- What it does: frames a round emblem on the back of a toy robot's head.
- Where: on a ball of 104 mm radius with a 2 mm wall. All sizes are from the ball's centre. The ring's axis points to the rear and 23° down.
- Inside it: an emblem up to 39 mm across, centred about the same axis, 1.2 mm proud of the ball.
- Openings: two in the wall, level with each other, 27.25 mm to the left and right of the axis. Each takes a 2.9 mm pin parallel to the axis. They are up to 4 mm high, and must not show.
- Abuse: a child may hook a nail under it; 90 N pull.
- Quantity: 50,000 a year, for indoor play.

A thin black line round the emblem is all that should be seen, so the ring is 58 mm outside and 3.5 mm wide. That leaves 5 to 8 mm of white between ring and emblem.

I mould it in black ABS. Its underside follows the ball at 104.05 mm, the last 0.05 mm being room for glue, and the top lies at 105.6 mm. Both upper edges are rounded to 0.7 mm against nails.

Two 2.8 mm pegs stand in the middle of the ring's width, at the openings, and reach through the 2 mm wall. They stop it from turning or sliding while the glue sets. Where they stand the ring runs up and down, so it covers the full height of the openings.

The glued face is π × (29² − 25.5²) = 599 mm², and 90 N spread over all of it is 0.15 MPa. But a nail lifts one spot of the outer edge. If 10 mm of the ring take the pull, that is 90 / (10 × 3.5) = 2.6 MPa on average, and at the hooked edge, 1.75 mm off the middle of the width, 2.6 × (1 + 6 × 1.75 / 3.5) = 10 MPa. A soft glue would peel there. So the ring needs a solvent cement that fuses it with the head, which is ABS too, and the cement must reach the outer edge all round, so that no nail finds a gap. Whether it holds 90 N at one spot is still to be tested on the first mouldings.

The part in build123d (millimetres):

```python
"""Badge ring, from the ball's centre: Z is the ring's axis and points out of the head, and Y points up."""

import math
from build123d import *

WALL = 2
GLUE_GAP = 0.05
PEG = 2.8
LEAD = 0.4  # the lead-in of the pegs
Z = Vector(0, 0, 1)
SIDES = (1, -1)  # right, left, as seen from behind the head
HEAD_R = 104
BADGE_D = 58
BADGE_LINE = 3.5


def turned(profile):
    """A polygon of (radius, z), turned about Z."""
    return Solid.revolve(Face(Wire.make_polygon([(r, 0, z) for r, z in profile])), 360, Axis.Z)


def dowel(d, z0, z1, x=0, y=0, lean=0, lead=LEAD):
    """A round with a lead-in at z0; lean widens it toward z1."""
    long = abs(z1 - z0)
    return Plane((x, y, z0), z_dir=Z * (z1 - z0)) * turned([(0, 0), (d / 2 - lead, 0), (d / 2, lead), (d / 2 + lean * (long - lead), long), (0, long)])


BADGE_PEGS = [(side * (BADGE_D - BADGE_LINE) / 2, 0) for side in SIDES]


def over(x, y, radius=HEAD_R):
    """The height of the ball over a point."""
    return math.sqrt(radius**2 - x * x - y * y)


outer, inner, foot, top = BADGE_D / 2, BADGE_D / 2 - BADGE_LINE, HEAD_R + GLUE_GAP, HEAD_R + 1.6
with BuildPart() as ring:
    with BuildSketch(Plane.XZ) as rim:
        Circle(top)
        Circle(foot, mode=Mode.SUBTRACT)
        with Locations((inner, 0)):
            Rectangle(BADGE_LINE, top, align=Align.MIN, mode=Mode.INTERSECT)
        fillet([v for v in rim.vertices() if math.hypot(v.X, v.Y) > top - 0.1], 0.7)
    revolve(axis=Axis.Z)
    add([dowel(PEG, over(x, y) - WALL, over(x, y) + 0.6, x, y) for x, y in BADGE_PEGS])

result = ring.part
```
